A toy robot glides on wheels hidden in its shoes, and this is the outer half of the left one. Take mm from the shoe's parting plane (out), the robot's middle (y, to the back) and the floor (z). A gearbox shows a flat side 8.3 out, with two pegs, 3 x 2.2, at y -9.5 and 2.5, z 23; its underside hangs through the sole to z 1.1, and its tower rises into the shin. Its wheel, 22 over the tyre, turns about y 16.8, z 11 and reaches 12.7 out. A toe roller, 12 across and 8 wide, sits on a 2 x 18 pin at y -30, z 6, centred on the parting. From outside, the shin grips the shoe by 4 mm pegs at the same two places and at y 15.5, z 26.5. Two 2.3 x 8 screws come from the other half at y -42 and 33, z 6.6, with their heads 2.2 beyond the parting. The foot must stand falls of 0.9 m and a 70 N pull; 100,000 are made a year.

Everything in the shoe is held by closing it, so this half is mostly seats on a 1.5 mm ABS shell. The sole lies 1.5 mm above the floor, to let wheels and roller carry the robot.

Two 6.4 mm posts meet the gearbox's side with 0.1 mm of play. Each is bored 3.2 mm from inside for the gearbox's peg and 4.2 mm from outside for the shin's, so gearbox, shoe and leg line up on the same two axes. A third, blind socket at the heel takes the last peg.

The tyres' window is 18.6 mm long; at the sole's upper face the tyre is 2 x √(11² - 8²) = 15.1 mm long. It reaches 13.5 mm out, 0.8 past the tyre. A cheek beside the roller holds its pin in a blind hole. The screw posts have 1.8 mm pilots and 3.8 mm spigots, 0.8 mm high, which keep the halves from sliding on each other.

The model, in CadQuery:

```python
"""Left foot outer. x runs outward from the robot's middle; the shoe's parting plane lies at x = 36."""

import math
import cadquery as cq

WALL = 1.5
DRAFT, SHELL_DRAFT, PIN_DRAFT = 1, 1.5, 0.8
PLAY = 0.2
LINE_W, LINE_DEPTH = 0.7, 0.4  # panel lines
CORE_DRAFT = 0.55
FAR = 60
PILOT = 1.8
BOSS_D = 4.6
SPIGOT_D = 3.8
SPIGOT_H = 0.8
FOOT_X = 36
SOLE_Z = 1.5
FOOT_TOP = 32
FOOT_EDGES = (1.2, 1)  # radii at the sole and at the top
# z, back, front, reach outward, reach inward, fullness, more fullness in front
FOOT = ((SOLE_Z, -50, 40.5, 22, 21.6, 2.8, 0.4), (6, -49.7, 40.2, 22, 21.6, 2.8, 0.4), (13, -46, 37.5, 20.5, 20.3, 2.7, 0.9),
        (21, -37.5, 30.3, 18, 18.8, 2.6, 1.6), (FOOT_TOP, -22, 21.5, 12.5, 16.5, 2.5, 1.2))
FOOT_LINES = (((-52, 5.3), (-13, 5.3), (5, 10.3)), ((-52, 12), (-34, 12), (-30.5, 9.4), (-11, 9.6), (-8, 12.5), (44, 12)), ((-50, 16.2), (-33.7, 16), (-31, 13.4), (-15, 13.4), (-12, 16.7)))
HEEL_RECESS = ((-13, 2.9), (-13, 4.6), (4.5, 9.4), (19, 4.4), (19, 2.9))
FOOT_SCREWS, FOOT_SOCKETS, SOCKET_STEP = ((-42, 6.6), (33, 6.6)), ((-9.5, 23), (2.5, 23)), 2.6  # the sockets take the gearbox's pegs inside and the leg's outside
BOX_PEG_D, LEG_PEG_D, SOCKET_D, HEEL_SOCKET, HEEL_STEP = 3, 4, 6.4, (15.5, 26.5), 1.5
ROLLER = (-30, 6)
ROLLER_W = 8
SHAFT_D = 2
ROLLER_PIN_L = 18
BOX_X, BOX_HALF, BOX_WALL = 35.5, 7.6, 1.2  # near the middle of the shoe, so that both tyres run clear of its walls
WHEEL_D = 22
WHEEL_W = 4
WHEEL_WINDOW = 9.3  # from the axle to the ends of the tyres' window in the sole
AXLE = (16.8, WHEEL_D / 2)
BOX_FACE = BOX_X - FOOT_X + BOX_HALF + BOX_WALL + 0.1  # where the gearbox lies against the foot's sockets, from the foot's parting


def lean(degrees):
    return math.tan(math.radians(degrees))


def running(steps):
    """The running total of the steps, from 0."""
    total = [0]
    for step in steps:
        total.append(total[-1] + step)
    return total


def span(ends, s):
    """The index of the last of the rising ends that s has reached."""
    return sum(end <= s for end in ends) - 1


def arch(row, slope, skew):
    """Half a section as a spline: it stands on the parting, and leans in by the draft."""
    z, y0, y1, high, _, n, fuller = row
    half, middle = (y1 - y0) / 2, (y0 + y1) / 2
    tip = min(slope * high, 0.6 * half)
    fine = []
    for k in range(241):
        power = 2 / (n + fuller * (k < 120))
        c = math.cos(k * math.pi / 240)
        r = math.sin(k * math.pi / 240) ** power if 0 < k < 240 else 0
        fine.append(((half - tip * r) * math.copysign(abs(c) ** power, c), high * r))
    run = running(math.dist(p, q) for p, q in zip(fine, fine[1:]))
    flat = [fine[0]]
    for k in range(1, 16):
        s = run[-1] * k / 16
        i = span(run, s)
        t = (s - run[i]) / (run[i + 1] - run[i])
        flat.append(tuple(p + (q - p) * t for p, q in zip(fine[i], fine[i + 1])))
    flat.append(fine[-1])
    points = [cq.Vector(FOOT_X + h, middle + s, z + skew * h) for s, h in flat]
    ways = [cq.Vector(high * way, -tip, skew * high * way).normalized() * (run[-1] / 16) for way in (1, -1)]
    return cq.Edge.makeSpline(points, tangents=ways, parameters=[float(k) for k in range(17)], scale=False)


def closing(row, depth):
    """Rows that close an end over depth: flat, with an edge of that radius."""
    z, y0, y1, plus, minus, *full = row
    out = []
    for f in (0.3, 0.7, 1):
        less = abs(depth) * (1 - f)
        out.append((z + depth * (1 - math.sqrt(1 - f * f)), y0 + less, y1 - less, plus - less, minus - less, *full))
    return out


def even(rows, count):
    """Rows at even steps, on curves through the given ones that never overshoot."""
    steps = [max(math.hypot(b[0] - a[0], b[i] - a[i]) for i in (1, 2, 3, 4)) for a, b in zip(rows, rows[1:])]
    rates = [[(q - p) / h for p, q in zip(a, b)] for a, b, h in zip(rows, rows[1:], steps)]
    slopes = [rates[0], *([2 * p * q / (p + q) if p * q > 0 else 0 for p, q in zip(a, b)] for a, b in zip(rates, rates[1:])), rates[-1]]
    ends, out = running(steps), []
    for i in range(count):
        s = ends[-1] * i / (count - 1)
        k = min(span(ends, s), len(steps) - 1)
        t, h = (s - ends[k]) / steps[k], steps[k]
        out.append([(1 + 2 * t) * (1 - t) ** 2 * a + t * (1 - t) ** 2 * h * p + t * t * (3 - 2 * t) * b + t * t * (t - 1) * h * q for a, b, p, q in zip(rows[k], rows[k + 1], slopes[k], slopes[k + 1])])
    return out


def body(inset=0.0):
    """The smooth half of the shoe over the parting, less inset all round."""
    laid, top = [], len(FOOT) - 1
    for k, r in enumerate(FOOT):
        a, b = FOOT[max(k - 1, 0)], FOOT[min(k + 1, top)]
        y0, y1, plus, minus = (inset * math.hypot(1, (b[i] - a[i]) / (b[0] - a[0])) for i in (1, 2, 3, 4))
        laid.append((r[0] + inset * ((k == 0) - (k == top)), r[1] + y0, r[2] - y1, r[3] - plus, r[4] - minus, *r[5:]))
    first = closing(laid[0], max(FOOT_EDGES[0] - inset, 0.5))
    last = closing(laid[-1], -max(FOOT_EDGES[1] - inset, 0.5))[::-1]
    rows, sections = even(first + laid[1:-1] + last, 4 * len(FOOT) + 10), []
    for k, r in enumerate(rows):
        a, b = rows[max(k - 1, 0)], rows[min(k + 1, len(rows) - 1)]
        rise, back, front = (b[i] - a[i] for i in (0, 1, 2))
        step = max(math.hypot(back + front, 2 * rise) / 2, 0.01)
        slope = lean(SHELL_DRAFT) * min(max(math.hypot(back, rise), math.hypot(front, rise)) / step, 4)
        skew = lean(DRAFT) * (1 - 2 * k / (len(rows) - 1))
        sections.append(cq.Wire.assembleEdges([arch(r, slope, skew)]))

    # the arches are open, so the loft gives the skin; flat faces close it
    skin = cq.Workplane(obj=cq.Solid.makeLoft(sections)).faces("%BSPLINE").val()
    rails, bows = [], []
    for e in skin.Edges():
        (rails if abs(e.positionAt(0.5).x - FOOT_X) < 1e-3 else bows).append(e)
    chords = [cq.Edge.makeLine(e.startPoint(), e.endPoint()) for e in bows]
    loops = [rails + chords, *([e, c] for e, c in zip(bows, chords))]
    caps = [cq.Face.makeFromWires(cq.Wire.assembleEdges(loop)) for loop in loops]
    return cq.Solid.makeSolid(cq.Shell.makeShell([skin, *caps])).fix()


def stroke(line, width):
    """The outline of a band of that width along a line."""
    at = [cq.Vector(*p) for p in line]
    ways = [(b - a).normalized() for a, b in zip(at, at[1:])]
    sides = [cq.Vector(-(a + b).y, (a + b).x) * (width / 2 / (1 + a.dot(b))) for a, b in zip(ways[:1] + ways, ways + ways[-1:])]
    band = [p + s for p, s in zip(at, sides)] + [p - s for p, s in zip(at, sides)][::-1]
    return [(p.x, p.y) for p in band]


def peg(centre, d, root, tip, draft=0.0):
    """A round pin of diameter d at its root."""
    r, length = d / 2, abs(tip - root)
    start, way = cq.Vector(FOOT_X + root, *centre), cq.Vector(math.copysign(1, tip - root), 0, 0)
    if draft:
        return cq.Solid.makeCone(r, r - lean(draft) * length, length, start, way)
    return cq.Solid.makeCylinder(r, length, start, way)


def tube(centre, d, bore, root, tip, draft=0.0, bore_draft=0.0):
    return peg(centre, d, root, tip, draft).cut(peg(centre, bore, root, tip, bore_draft))


def skin_cut(under, points):
    """What stands over the solid inside the outline: the tool for panel lines and recesses."""
    return cq.Workplane("YZ", origin=(FOOT_X - 1, 0, 0)).polyline(points).close().extrude(FAR + 1).cut(under)


def window(y0, y1, z0, z1, depth):
    """A drafted opening from the parting."""
    return (
        cq.Workplane("YZ", origin=(FOOT_X - 1, (y0 + y1) / 2, (z0 + z1) / 2))
        .rect(y1 - y0, z1 - z0)
        .extrude(depth + 1, taper=DRAFT)
    )


def cheek_outline(level, grow=0.0):
    """The round-topped post that holds the roller's shaft."""
    y, z = ROLLER
    tilt = math.atan(0.1 / (z + 2.2))
    r, foot = 2 + grow, 2.3 + grow / math.cos(tilt)
    u, v = 2.2 - 2 * (1 - math.sin(tilt)) / math.cos(tilt), z + 0.2  # the centre of the corner
    side_u, side_v = u + r * math.cos(tilt), v + r * math.sin(tilt)
    half = (tilt + math.pi / 2) / 2
    mid_u, mid_v = u + r * math.cos(half), v + r * math.sin(half)
    return (
        cq.Workplane("YZ", origin=(FOOT_X + level, y, 0))
        .moveTo(-foot, 0)
        .lineTo(foot, 0)
        .lineTo(side_u, side_v)
        .threePointArc((mid_u, mid_v), (u, v + r))
        .lineTo(-u, v + r)
        .threePointArc((-mid_u, mid_v), (-side_u, side_v))
        .close()
        .val()
    )


# posts that take the screws' threads; the room is cut round them
posts = [tube(p, BOSS_D, PILOT, 0, FAR, -PIN_DRAFT, CORE_DRAFT) for p in FOOT_SCREWS]

# the place and the floor of each socket that takes a peg of the leg
peg_seats = [(p, BOX_FACE + SOCKET_STEP) for p in FOOT_SOCKETS] + [(HEEL_SOCKET, BOX_FACE + HEEL_STEP)]
sockets = [peg(p, SOCKET_D, BOX_FACE + 0.45 * (p == HEEL_SOCKET), FAR, -PIN_DRAFT) for p, _ in peg_seats]

cheek_root = ROLLER_W / 2 + 0.7
cheek = cq.Solid.makeLoft([cheek_outline(cheek_root), cheek_outline(FAR, lean(PIN_DRAFT) * (FAR - cheek_root))], True)

room = body(WALL).cut(*posts, *sockets, cheek)
foot = cq.Workplane(obj=body()).cut(room)

# open to the parting: for the gearbox and its wheels in the sole and the top, and for the roller
wheels, tower = (BOX_X - FOOT_X + BOX_HALF + BOX_WALL + w for w in (WHEEL_W + 1.2, 0.4))
foot = (
    foot.cut(window(AXLE[0] - WHEEL_WINDOW, AXLE[0] + WHEEL_WINDOW, 0, SOLE_Z + 2.6, wheels))
    .cut(window(-8.5, AXLE[0] + WHEEL_WINDOW, 0, SOLE_Z + 2.6, tower))
    .cut(window(-16, 21.5, FOOT_TOP - 5, FOOT_TOP + 1, tower))
    .cut(window(ROLLER[0] - 6.2, ROLLER[0] + 6.2, 0, SOLE_Z + 2.6, ROLLER_W / 2 + 0.6))
)

# it holds the gearbox by two pegs, and the roller's shaft
for p in FOOT_SOCKETS:
    foot = foot.cut(peg(p, BOX_PEG_D + PLAY, BOX_FACE - 1, BOX_FACE + SOCKET_STEP))
for p, floor in peg_seats:
    foot = foot.cut(peg(p, LEG_PEG_D + PLAY, floor, FAR, -PIN_DRAFT))
foot = foot.cut(peg(ROLLER, SHAFT_D + 0.19, 0, ROLLER_PIN_L / 2 + PLAY, CORE_DRAFT))

# panel lines and the heel's recess
under_lines = body(LINE_DEPTH)
for line in FOOT_LINES:
    foot = foot.cut(skin_cut(under_lines, stroke(line, LINE_W)))
foot = foot.cut(skin_cut(body(0.5), HEEL_RECESS))

# spigots
for p in FOOT_SCREWS:
    foot = foot.union(cq.Workplane(obj=tube(p, SPIGOT_D, PILOT, 0, -SPIGOT_H)))

result = foot
```
